Thirteen wooden wall segments of a butter churn's tub have to be held together near the foot by a band that is driven down their taper. At the band's mid-height, 53 mm above the foot, the tub's outer radius is 95.4 mm, and it shrinks upward at 5° a side. Driving gives a pull of about 1 kN, and the soaked wood may raise it to 2.5 kN. One segment has a flat recess, 12 mm wide, 18 mm high and 1.3 mm deep, centred at that height, to clear whatever joins the band's ends on the inside. Above it, the wall is free up to 100 mm, but for one 1.2 mm nail. This is driven in last, against the band's upper edge, 8.5° anticlockwise from the recess's middle as seen from above. Its 2.4 mm head sits 1 mm off the wall and reaches 0.6 mm over the band. The band is handled wet but never touches the cream; 1,000 a year are needed, at low cost.

The band must bear over its full width on a cone, so its upper edge has to be 2π × 19 × sin 5° = 10 mm shorter than its lower one. A straight strip can't do that. The blank is laser-cut as an arc from 1 mm galvanised DX51D, then rolled; at this number no die pays. Galvanised steel is cheap and enough outside the cream.

The ends overlap by 28 mm and take one 5 mm rivet in a 5.2 mm hole, whose flat inner head sits in the recess. The inner end lies on the wood, and the outer end climbs onto it over a bend of 20 mm radius, so the band still bears on every segment. The outer corners are clipped by 2.5 mm to take off the points and to clear the nail's head, which lies on the inner layer at the outer end's tip.

At 2.5 kN the section beside the hole carries 2,500 / (13.8 × 1) = 181 MPa. The hole's edge is the limit, at an estimated 3 kN, and needs a pull test.

The part in CadQuery (millimetres):

```python
"""Lower hoop. The origin is on the tub's axis at the band's mid-height, 53 mm above the foot; z points up and the rivet is on +x."""

from math import acos, cos, degrees, radians, sin, tan
import cadquery as cq

FOOT_R = 100
TAPER = 5  # degrees a side
SLOPE = tan(radians(TAPER))
HOOP_Z = {"Lower hoop": 53, "Middle hoop": 228, "Top hoop": 305}
HOOP_W = 19
HOOP_T = 1
HOOP_GRIP = 0.02  # drawn just bearing; driving it 2 mm on pulls about 1 kN, and squeezes joints and croze 0.2 further in
LAP = 8.5  # degrees from the rivet to each end of the strip
LAP_RISE = HOOP_T + 0.05  # the inner end lies on the wood, the outer on it; the rivet shuts the 0.05
LAP_H = LAP_RISE + HOOP_T
RAMP_R = 20  # the bend onto the lap
HOOP_CLIP = 2.5  # corners of the outer end
RIVET_HOLE = 5.2


def tub_r(z):
    return FOOT_R - SLOPE * z


def hoop_ramp(r):
    """Angle and straight length of the ramp on which a hoop of radius r climbs onto its own inner end."""
    angle = acos((r - RAMP_R) / (r + LAP_RISE - RAMP_R))
    return degrees(angle), (r - RAMP_R) * tan(angle)


z = HOOP_Z["Lower hoop"]

r = tub_r(z) - HOOP_GRIP
ramp, straight = hoop_ramp(r)
lean = radians(TAPER)
strip = [
    (x * cos(lean) - y * sin(lean), x * sin(lean) + y * cos(lean))
    for x, y in (
        (0, -HOOP_W / 2),
        (HOOP_T, -HOOP_W / 2),
        (HOOP_T, HOOP_W / 2),
        (0, HOOP_W / 2),
    )
]


def section(angle, radius):
    c, s = cos(radians(angle)), sin(radians(angle))
    plane = cq.Plane(origin=(radius * c, radius * s, 0), xDir=(c, s, 0), normal=(s, -c, 0))
    return cq.Workplane(plane).polyline(strip).close()


# outer end
lap_r = r + LAP_RISE
outer_end = (
    section(-LAP, lap_r)
    .revolve(2 * LAP, (-lap_r, 0), (-lap_r, 1))
    .edges()
    .filter(lambda e: e.Length() < 2 * HOOP_T and e.Center().y > 0)
    .chamfer(HOOP_CLIP)
)

bend = section(-LAP, lap_r).revolve(ramp, (-RAMP_R, 0), (-RAMP_R, -1))
climb = section(-LAP - ramp, r).extrude(-straight)

# the turn that bears on every stave
turn = section(-LAP, r).revolve(360 - ramp, (-r, 0), (-r, 1))

rivet_hole = (
    cq.Workplane(cq.Plane(origin=(r, 0, 0), xDir=(0, 1, 0), normal=(cos(lean), 0, sin(lean))))
    .circle(RIVET_HOLE / 2)
    .extrude(LAP_H, both=True)
)

result = outer_end.union(bend).union(climb).union(turn).cut(rivet_hole)
```
